When a micro servo is driven past its travel, something on the output gear has to hit the plastic case before the position sensor is harmed. This part does that. Radii are from the gear's axis, heights from its underside.

- Gear: aluminium, tip radius 4.54 mm. A slot 1.5 mm wide is cut through the full face, from radius 3.7 mm outward. A radial hole of 1.2 mm, 2.1 mm deep, starts at the slot's floor, at height 0.95 mm.
- Case shoulders: their faces begin about 4.6 mm from the axis, and lie parallel to the slot's walls when the gear stands 95° either way from neutral, 5° past its commanded travel.
- Free room while turning: radius 5.38 mm, height from −0.15 to 2.05 mm.
- Load: 0.314 N·m at stall, from either side, many times over. The plastic should see no more than about 60 MPa.
- It must not turn or work out.
- 50,000 a year.

The plastic is the weak side, so the pin meets it with a flat and not with a round. The head is a block 1.48 mm wide, 1.9 mm high and 1.5 mm long, which nearly fills the height available. It reaches radius 5.2 mm, and its corners pass the case wall with 0.13 mm to spare. About 0.62 x 1.9 mm of its side bears on a shoulder. The force there is 0.314 / 0.0049 = 64 N, or 54 MPa.

The head sits in the slot with 0.02 mm of play. The slot's walls stop it turning, so both flats meet the shoulders face to face, and they share the side load with the shank. The shank is 1.22 mm over its knurl and 2.0 mm long, pressed 0.02 mm tight into the hole.

A shank with a flat-sided head is a two-blow heading job from wire, with almost no waste. 23MnB4 heads well and hardens afterwards, and zinc plating protects it.

The model, in build123d:

```python
"""Stop pin. Its origin is under the head, on the shank's axis: at radius 3.7 and height 0.95 on the gear.

Z points outward along the gear's radius; X lies along the gear's axis.
"""

from build123d import *

BREAK = 0.1
PRESS = 0.02
RUNNING_PLAY = 0.02
SLOT_W = 1.5
LUG_H = 1.9
LUG_SEAT = 3.7
LUG_REACH = 5.2
STOP_PIN_D = 1.2
STOP_PIN_L = 2.0
LUG_W = SLOT_W - RUNNING_PLAY
ON_FLOOR = (Align.CENTER, Align.CENTER, Align.MIN)
HANGING = (Align.CENTER, Align.CENTER, Align.MAX)

with BuildPart() as pin:
    Cylinder((STOP_PIN_D + PRESS) / 2, STOP_PIN_L, align=HANGING)
    chamfer(pin.edges().sort_by(Axis.Z)[0], BREAK)
    Box(LUG_H, LUG_W, LUG_REACH - LUG_SEAT, align=ON_FLOOR)

result = pin.part
```
